- 600 a year, one for each robot foot.
- Job: keeps grinding dust out of the cable room in the foot, between its milled underside and a 3 mm steel cover.
- Datum: the foot's upright axis, x forward.
- Opening in the foot: a circle of 540 mm, joined by a rectangle 340 mm wide that reaches back to x = -477.
- Cover outline: a circle of 600 mm, joined by a rectangle 456 mm wide that reaches back to x = -505.
- Fourteen M6 screws pass through: on radius 286 at ±20, ±60 and ±100 degrees; at (-250, ±214), (-370, ±214), (-491, ±214) and (-491, ±70).
- Height: 16 mm from foot to floor plate, shared with the cover and 6 mm screw heads.
- No motion; traces of oil.

A flat joint with no motion needs only a soft ring of even width. NBR stands the traces of oil, and cutting it from sheet by laser needs no tool for an outline this large.

The gasket follows the cover's edge as a band 28 mm wide. The screws then run along its middle, 14 mm from either edge, and a 6.6 mm hole leaves 10.7 mm of rubber on both sides. Along the round part the band ends at radius 272, just outside the foot's opening at 270, so no rubber hangs into the cable room.

At 2 mm thick it makes a stack of 2 + 3 + 6 = 11 mm with cover and screw heads. That leaves 5 mm above the floor plate.

CAD program (build123d, mm):

```python
"""Bottom gasket."""

import math
from build123d import *

def polar(r, angle, about=(0, 0)):
    return (about[0] + r * math.cos(math.radians(angle)), about[1] + r * math.sin(math.radians(angle)))


def corners(length, width, about=(0, 0)):
    return [(about[0] + a * length / 2, about[1] + b * width / 2) for a, b in ((1, 1), (-1, 1), (-1, -1), (1, -1))]


def both_sides(points):
    """The points, then their mirror images across the first axis, on the way back."""
    return [*points, *[(p[0], -p[1], *p[2:]) for p in reversed(points) if p[1]]]


CLEARANCE = {4: 4.5, 5: 5.5, 6: 6.6, 8: 9, 10: 11, 12: 13.5, 16: 17.5, 20: 22}
BOTTOM_R = 300
BOTTOM_BACK = -505
BOTTOM_HALF = 228
GASKET_T = 2
BOTTOM_SCREWS = both_sides([polar(286, a) for a in (20, 60, 100)] + [(-250, 214), (-370, 214), (-491, 214), (-491, 70)])


def rounded(points):
    """The polygon through (x, y, r), each corner rounded by its r."""
    if sum(a[0] * b[1] - a[1] * b[0] for a, b in zip(points, points[1:] + points[:1])) < 0:
        points = points[::-1]
    with BuildSketch() as outline:
        Polygon(*[p[:2] for p in points], align=None)
        for x, y, r in points:
            if r:
                fillet(outline.vertices().sort_by_distance((x, y, 0))[0], r)
    return outline.face()


def oblong(length, width, r, about=(0, 0)):
    return rounded([(*p, r) for p in corners(length, width, about)])


def keyhole(r, back, half):
    """The plan of the foot's underside: the drum and the connector box."""
    with BuildSketch() as plan:
        Circle(r)
        add(oblong(-back, 2 * half, 14, (back / 2, 0)))
        fillet([v for v in plan.vertices() if abs(math.hypot(v.X, v.Y) - r) < 0.01 and abs(abs(v.Y) - half) < 0.01], 20)
    return plan.face()


outline = keyhole(BOTTOM_R, BOTTOM_BACK, BOTTOM_HALF)
thickness = GASKET_T
holes = BOTTOM_SCREWS
d = CLEARANCE[6]
windows = [keyhole(BOTTOM_R - 28, BOTTOM_BACK + 28, BOTTOM_HALF - 28)]

with BuildPart() as piece:
    with BuildSketch():
        add(outline)
        with Locations(*holes):
            Circle(d / 2, mode=Mode.SUBTRACT)
        for window in windows:
            add(window, mode=Mode.SUBTRACT)
    extrude(amount=thickness)

result = piece.part
```
